Join a drone's leg to its landing runner. Both are laminate tubes, nominally 20 mm and sold ground to 19.94 mm outside, and they meet at a right angle. Datum is the runner's axis under the leg's, x along the runner, y up the leg. The leg's square-cut end stands at y 10, on top of the runner. Neither tube may be drilled here.

A foam sleeve of 34 mm diameter begins at x 24 on one side, and the fitting must stay inside that diameter below the runner so that the foam lands first. The leg leans 21.5 degrees sideways, so a 3 g landing's 190 N comes as 177 N along it and 70 N across. Renters should be able to replace a broken tube. Mud, water and spray. 800 a year.

The leg stands on the runner itself, so the 177 N goes from tube to tube and the fitting only has to hold them square and take the 70 N across. Glass-filled nylon, PA6-GF30, does that, and 800 a year carries a mould with three slides.

Both barrels are 26 mm outside, a 3 mm wall, and the one on the runner is 47 mm long, just short of the sleeve. The other reaches up to y 38 and grips 28 mm of leg.

One 1.5 mm slit, in the plane of both axes, opens the leg's seat and the top of the runner's. Two M3 bolts through webs beside the leg therefore clamp both tubes, and undoing them frees either.

Moulded seats need draft, and a tapered seat would grip at one end only. They are moulded small, from 18.8 mm, and reamed to 20 mm for the runner and 20.1 mm for the leg, where the jaws close further.

The model, in FreeCAD:

```python
"""Skid tee."""

import math
import FreeCAD as App
import Part
from FreeCAD import Vector

LEG_D = 20
X, Y, Z = Vector(1, 0, 0), Vector(0, 1, 0), Vector(0, 0, 1)
CLEAR = {2.5: 2.9, 3: 3.4, 4: 4.5}


def tan(degrees):
    return math.tan(math.radians(degrees))


def both_sides(half):
    """A closed outline from its half at +x."""
    return [*half, *[(-x, y) for x, y in reversed(half)]]


def outline(points, z=0):
    corners = [Vector(x, y, z) for x, y in points]
    return Part.makePolygon(corners + corners[:1])


def rounded(points, radius, inset=0, z=0):
    """A convex, counterclockwise outline with round corners, moved inwards by the inset."""
    corners = [Vector(x, y, z) for x, y in points]
    r = radius - inset
    arcs = []
    for i, corner in enumerate(corners):
        back = (corners[i - 1] - corner).normalize()
        ahead = (corners[(i + 1) % len(corners)] - corner).normalize()
        inwards = (back + ahead).normalize()
        centre = corner + inwards * (radius / math.sin(back.getAngle(ahead) / 2))
        arcs.append((centre - back.cross(Z) * r, centre - inwards * r, centre + ahead.cross(Z) * r))
    edges = []
    for i, (start, middle, end) in enumerate(arcs):
        edges.append(Part.makeLine(arcs[i - 1][2], start))
        edges.append(Part.Arc(start, middle, end).toShape())
    return Part.Wire(edges)


SLIT = 1.5
TEE_D, TEE_LENGTH, TEE_HEIGHT, TEE_BOLT, TEE_WEB = 26, 47, 38, 18, 4.5
TEE_BOLTS = [(-TEE_BOLT, TEE_BOLT), (TEE_BOLT, TEE_BOLT)]


def skid_tee_blank():
    # The two rods meet in a mitre; their seams lie where the slit is cut
    skid = Part.makeCylinder(TEE_D / 2, 2 * TEE_LENGTH, Vector(-TEE_LENGTH, 0, 0), X).rotated(Vector(0, 0, 0), X, -90)
    leg = Part.makeCylinder(TEE_D / 2, 2 * TEE_HEIGHT, Vector(0, -TEE_D, 0), Y)
    reach = 2 * TEE_HEIGHT
    mitre = Part.Face(outline([(0, 0), (reach, reach), (-reach, reach)], -TEE_D)).extrude(Z * (2 * TEE_D))
    tee = skid.cut(mitre).fuse(leg.common(mitre))

    # End faces with draft, from the parting plane up and down
    def ends(z):
        inset = abs(z) * tan(1.5)
        x, y = TEE_LENGTH / 2 - inset, TEE_HEIGHT - inset
        return outline([(-x, -y), (x, -y), (x, y), (-x, y)], z)

    tee = tee.common(Part.makeLoft([ends(-TEE_D), ends(0), ends(TEE_D)], True, True))

    # Webs for the bolts
    points = both_sides([(TEE_BOLT + 4.5, 2), (TEE_BOLT + 4.5, TEE_BOLT + 4), (9, TEE_HEIGHT - 4)])
    sections = [rounded(points, 3, abs(z) * tan(2), z) for z in (-TEE_WEB, 0, TEE_WEB)]
    tee = tee.fuse(Part.makeLoft(sections, True, True))
    for x, y in TEE_BOLTS:
        tee = tee.cut(Part.makeCylinder(CLEAR[3] / 2, 2 * TEE_WEB + 2, Vector(x, y, -TEE_WEB - 1)))

    slit = Part.makeBox(TEE_LENGTH + 4, TEE_HEIGHT + 2, SLIT, Vector(-TEE_LENGTH / 2 - 2, 0, -SLIT / 2))
    return tee.cut(slit)


def make_skid_tee():
    tee = skid_tee_blank()
    skid_seat = Part.makeCylinder(LEG_D / 2, TEE_LENGTH + 2, Vector(-TEE_LENGTH / 2 - 1, 0, 0), X)
    leg_seat = Part.makeCylinder((LEG_D + 0.1) / 2, TEE_HEIGHT, Vector(0, 1, 0), Y)  # wider, as the jaws close further there
    return tee.cut([skid_seat, leg_seat])


result = make_skid_tee()
Part.show(result)
```
